A thin plastic hood has to be screwed down from below, and its 2 mm wall cannot take a thread. Design the block that stands inside its skirt and receives the screw.

The skirt is ASA and leans inward by 3° as it rises. Take the point where its inner face crosses the level of the floor plate's upper face as datum. The plate ends 2.8 short of the skirt, and a foam seal in the gap stands 0.5 proud and gives way. The block rests on the plate. An M4 × 8 screw comes up through the 2.5 plate, 11 inward of the datum. There is free room for 21 inward and 20 upward: when the hood is put on or lifted off, the block passes the edge of an upper plate 21.7 inward of the datum.

The hood weighs about 0.6 kg and is taken off for service, so the thread must last. It sits under the hood, at -10 to +40 °C. 400 a year.

Joining to the skirt comes first. A block of the same ASA can be welded to it with solvent cement, which a different plastic would not allow as simply. At 400 small pieces a year it is printed, without a mould.

The outer face leans by the skirt's 3°, so the cement film is even over 30 × 12 mm. The block is 18 deep, which leaves 7 mm of plastic behind the screw's axis.

Printed plastic would not keep a cut M4 thread through many removals, so the hole takes a heat-set insert. It is 5.6 mm wide, for the usual M4 insert. A hole of 5 would be about 0.6 too tight, and melted plastic would well out at its mouth, where the block must rest flat on the plate. If the chosen insert's maker gives another size, INSERT_D follows it. The hole is 9 deep: 6 for the insert and 3 for displaced plastic. The screw reaches 8 - 2.5 = 5.5 mm into it. Above the hole 3 mm remain, so it stays closed.

The part in CadQuery (millimetres):

```python
"""Hood block. Takes a screw from under the floor plate; x = 0 is the skirt"""

import math
import cadquery as cq


def tan(a):
    return math.tan(math.radians(a))


HOOD_DRAFT = 3
BLOCK_W, BLOCK_D, BLOCK_H, BLOCK_HOLE, INSERT_D, INSERT_DEPTH = 30, 18, 12, 11, 5.6, 9  # blocks glued in the skirt, with heat-set inserts


def rod(d, start, end):
    """A cylinder between two points."""
    way = cq.Vector(*end) - cq.Vector(*start)
    return cq.Workplane(cq.Plane(origin=start, normal=way)).circle(d / 2).extrude(way.Length)


block = (
    cq.Workplane("XZ")
    .polyline([(0, 0), (-BLOCK_H * tan(HOOD_DRAFT), BLOCK_H), (-BLOCK_D, BLOCK_H), (-BLOCK_D, 0)])
    .close()
    .extrude(BLOCK_W / 2, both=True)
    .cut(rod(INSERT_D, (-BLOCK_HOLE, 0, 0), (-BLOCK_HOLE, 0, INSERT_DEPTH)))
)

result = block
```
